This is the small gear on the motor of a toy drone's rotor drive. It turns at up to 53,000 rpm and passes on 1.3 N mm, or about 6 N mm for a moment when grass blocks the rotor.

Take the motor's front face as datum. The shaft is 1.0 mm in diameter and stands out 5 mm; the motor's bearing nose takes the first 0.5 mm. The shaft's other end is shut in behind the brush cap, out of reach. The mating gear is acetal: 63 teeth, module 0.3, 20° pressure angle, profile shift −0.3, teeth thinned by 0.07 mm. Its face lies between 1.9 and 4.3 mm from the datum, and its axis is 10.84 mm from the motor's, including 0.04 mm of play. The rotor turns at a seventh of the motor's speed.

Your part is fitted to the finished motor, which then enters its frame through a 4.4 mm hole. Go easy on the motor when fitting it. We use 400,000 a year.

A seventh of 63 is 9 teeth. So few teeth are badly undercut, so I shift the profile by +0.3, matching the gear's −0.3, which thickens their roots. The tips come to 3.5 mm across and pass the 4.4 mm hole.

Brass C360 turns and hobs quickly and runs well against acetal. The blank is turned and drilled, the bore reamed, and the teeth hobbed.

At 3.4 mm long it covers the gear's 2.4 mm face with 0.5 mm to spare at each end.

The bore is 1.01 mm, so that it slides onto the 1.0 mm shaft by hand, and a retaining compound holds it. A press fit would not be easy on the motor: with a 0.985 mm bore I estimate 230 N, even if only 1.8 mm of it grips. Nothing can back the shaft from behind, so all 230 N would go through the rotor into the small brush cap, which can't be trusted with 23 kg; 6 N mm needs only 12 N of grip.

The 1.6 mm nearest the motor is opened to 1.1 mm, because the compound stays in the narrow gap rather than creep along the wide one to the motor's bearing. That leaves 1.8 mm to bond. Over the 1.8 mm, 6 N mm loads the bond with 2.1 N/mm², and such compounds hold 15 or more. The drop goes into the narrow bore, not onto the shaft, so that the shaft pushes it away from the motor's bearing. A 0.9 mm shim against the bearing nose keeps the pinion in its place until the compound has set. A small countersink leads the shaft in.

The model, in FreeCAD:

```python
"""Pinion. z = 0 is its end away from the motor, 4.8 mm from the motor's front face, and +z points to the motor."""

import math
import FreeCAD as App
import Part
from FreeCAD import Vector

MODULE = 0.3
PRESSURE_ANGLE = 20
PINION_TEETH = 9
SHIFT = 0.3
PINION_L = 3.4
PINION_BORE = 1.01  # slides onto the 1.0 mm shaft, where a retaining compound holds it
PINION_LEAD_IN = 0.15
PINION_RELIEF, PINION_RELIEF_L, DRILL_POINT = 1.1, 1.6, 140  # only the rest of the bore is bonded, which keeps the compound off the motor's bearing


def tip_radius(teeth, shift):
    return MODULE * (teeth / 2 + 1 + shift)


def gear_outline(teeth, shift, backlash):
    """Involute teeth, one of them on +x."""
    pressure = math.radians(PRESSURE_ANGLE)
    pitch, tip = MODULE * teeth / 2, tip_radius(teeth, shift)
    base, root = pitch * math.cos(pressure), tip - 2.25 * MODULE
    involute = lambda angle: math.tan(angle) - angle
    half = lambda r: (MODULE * (math.pi / 2 + 2 * shift * math.tan(pressure)) - backlash) / (2 * pitch) + involute(pressure) - involute(math.acos(min(base / r, 1)))
    at = lambda r, angle: Vector(r * math.cos(angle), r * math.sin(angle), 0)
    radii = [max(base, root) + (tip - max(base, root)) * k / 2 for k in range(3)]
    edges = []
    for tooth in range(teeth):
        middle, step = 2 * math.pi * tooth / teeth, 2 * math.pi / teeth
        rising = [at(r, middle - half(r)) for r in radii]
        falling = [at(r, middle + half(r)) for r in radii[::-1]]
        bottom = [at(root, middle + half(root)), at(root, middle + step - half(root))]
        next_tooth = at(radii[0], middle + step - half(radii[0]))
        edges += [Part.Arc(*rising).toShape(),
                  Part.makeLine(rising[-1], falling[0]),
                  Part.Arc(*falling).toShape(),
                  Part.makeLine(falling[-1], bottom[0]),
                  Part.makeLine(bottom[0], bottom[1]),
                  Part.makeLine(bottom[1], next_tooth)]
    return Part.Face(Part.Wire(edges))


pinion = gear_outline(PINION_TEETH, SHIFT, 0).extrude(Vector(0, 0, PINION_L))

# half section of the bore, its drill point, the relief and the lead-in
bore_r, relief_r = PINION_BORE / 2, PINION_RELIEF / 2
lead_in_r = bore_r + PINION_LEAD_IN
relief_z = PINION_L - PINION_RELIEF_L
point_h = (relief_r - bore_r) / math.tan(math.radians(DRILL_POINT / 2))
section = Part.makePolygon([
    Vector(0, 0, 0),
    Vector(bore_r, 0, 0),
    Vector(bore_r, 0, relief_z - point_h),
    Vector(relief_r, 0, relief_z),
    Vector(relief_r, 0, PINION_L - (lead_in_r - relief_r)),
    Vector(lead_in_r, 0, PINION_L),
    Vector(0, 0, PINION_L),
    Vector(0, 0, 0),
])
bore = Part.Face(section).revolve(Vector(0, 0, 0), Vector(0, 0, 1), 360)

result = pinion.cut(bore)
Part.show(result)
```
